When the operator swings a raised furnace lid home over the mouth, a rubber buffer must stop it there, and this part holds the buffer up from the furnace's steel top ring. The lid's flange, Ø1080 mm, then hangs centred over the mouth between 180 and 195 mm above the ring; the buffer, Ø40 x 30 mm with an M8 stud 10 mm long, lies level at 185 mm and points at the mouth's axis, and a collar of Ø1110 mm, 45 mm high, stands on the ring below it. A lid swung hard is estimated to hit with 4 kN, still to be tested, and 60 stands are made each year.

This is a short post that is pushed sideways near its top, so it needs a stout foot and a flat face for the buffer. A 40 mm square bar of S235 gives both. It is sawn to length, drilled and tapped once, and welded to the top ring.

At the foot, the worst blow makes 4000 x 185 / (40³ / 6) = 69 MPa, less than a third of the steel's yield.

The bar's width equals the buffer's diameter, so the rubber is backed right across. With the buffer's axis at 185 mm its edge reaches 205, and the post's 210 mm covers that.

Its inner face stands 570 mm from the mouth's axis: 540 for the flange and 30 for the buffer. That also keeps it 15 mm outside the collar. The M8 thread is 14 mm deep, so the 10 mm stud doesn't bottom before the buffer seats.

The model, in FreeCAD:

```python
"""Buffer stand. The origin is the middle of its foot, on the top ring's upper face; the mouth's axis lies 590 toward -x."""

import math
import FreeCAD as App
import Part
from FreeCAD import Vector

SHELL_H = 1320
BUFFER_STUD = 8
BUFFER_THREAD = 14
BUFFER_BAR = 40
BUFFER_STAND_H = 210
HOME_BUFFER_Z = 1505
G14 = 13.157
G12 = 20.955
G34 = 26.441
THREADS = {4: (0.7, 3.3), 5: (0.8, 4.2), 6: (1, 5), 8: (1.25, 6.8), 10: (1.5, 8.5), 12: (1.75, 10.2), 16: (2, 14), G14: (1.337, 11.8), G12: (1.814, 19.1), G34: (1.814, 24.6)}  # pitch, core hole
DOWN = Vector(0, 0, -1)


def at(z, azimuth=0, r=0, side=0):
    """A place round the bar's upright axis, with x pointing outward."""
    turn = App.Placement(Vector(), App.Rotation(Vector(0, 0, 1), azimuth))
    return turn * App.Placement(Vector(r, side, z), App.Rotation())


def outward(z, azimuth, r, side=0):
    """The same, with z pointing outward and x down."""
    return at(z, azimuth, r, side) * App.Placement(Vector(), App.Rotation(Vector(0, 1, 0), 90))


def core_depth(d, depth):
    return depth + math.ceil(3 * THREADS[d][0])


def tapped_hole(d, depth):
    """A blind thread along -z; its core hole runs on for three pitches."""
    thread = Part.makeCylinder(d / 2, depth, Vector(), DOWN)
    core = Part.makeCylinder(THREADS[d][1] / 2, core_depth(d, depth), Vector(), DOWN)
    return thread.fuse(core).removeSplitter()


stand = Part.makeBox(BUFFER_BAR, BUFFER_BAR, BUFFER_STAND_H, Vector(-BUFFER_BAR / 2, -BUFFER_BAR / 2, 0))
hole = tapped_hole(BUFFER_STUD, BUFFER_THREAD)
hole.Placement = outward(HOME_BUFFER_Z - SHELL_H, 180, BUFFER_BAR / 2)

result = stand.cut(hole)
Part.show(result)
```
